Three covers of an outdoor meter cabinet are each locked at the foot by a swing latch, and each latch needs a fixed piece to pass through, so that a seal or padlock put in its tongue below holds the cover against a pull by hand. Taking the cover's outer face, the cabinet's lower edge and the latch's pivot as zero, the latch is 1.5 mm thick, lies just in front of the face and turns about a point 10.5 mm up; its tongue is an arc between radii of 24.8 and 40.3 mm and comes down on the pivot's left. The cabinet's bottom has its underside 4 mm up and its front edge 1.5 mm back, the cover's foot has a notch 36 mm wide and 4 mm high, centred 32 mm left of the pivot, and 9,000 pieces are needed a year.

A flat plate under the cabinet's bottom is enough: the latch comes down through a slot, and whatever locks it hangs below. At 9,000 a year it is blanked from galvanised steel, slot and outline in one stroke, tumbled, spot welded and powder coated.

The plate is 33 mm wide, which leaves 1.5 mm on each side in the cover's notch. It reaches 18.5 mm under the bottom for the welds and 9 mm out in front of the cover.

Where the tongue crosses the plate, its arc spreads over about 17 mm, so the slot is 22 mm long. Its 3 mm width leaves 0.75 mm on either side of the latch.

A pull on the cover bears on the strip in front of the slot, which is 6.75 mm wide. The plate is 2.5 mm thick, against 1.5 mm for the latch, and still ends 1.5 mm above the cabinet's lower edge.

The part in FreeCAD (millimetres):

```python
"""Hasp.

X runs to the right from the plate's middle, 32 mm left of the latch's pivot; Y runs into the cabinet from the cover's outer face;
Z runs up from the plate's underside, 1.5 mm above the cabinet's lower edge.
"""

import FreeCAD as App
import Part
from FreeCAD import Vector

SHEET = 1.5  # thickness of the latch, on whose middle the slot is centred
HASP_W = 33
HASP_T = 2.5
HASP_OUT = 9
HASP_IN = 20
HASP_R = 5
HASP_SLOT_L, HASP_SLOT_W, HASP_SLOT_R = 22, 3, 0.7


def field(x0, x1, y0, y1, z0, z1, r):
    """A block by its edges, with its upright corners rounded."""
    block = Part.makeBox(x1 - x0, y1 - y0, z1 - z0, Vector(x0, y0, z0))
    uprights = [e for e in block.Edges if e.BoundBox.ZLength > (z1 - z0) / 2]
    return block.makeFillet(r, uprights)


hasp = field(-HASP_W / 2, HASP_W / 2, -HASP_OUT, HASP_IN, 0, HASP_T, HASP_R)
slot = field(
    -HASP_SLOT_L / 2,
    HASP_SLOT_L / 2,
    -SHEET / 2 - HASP_SLOT_W / 2,
    -SHEET / 2 + HASP_SLOT_W / 2,
    0,
    HASP_T,
    HASP_SLOT_R,
)

result = hasp.cut(slot)
Part.show(result)
```
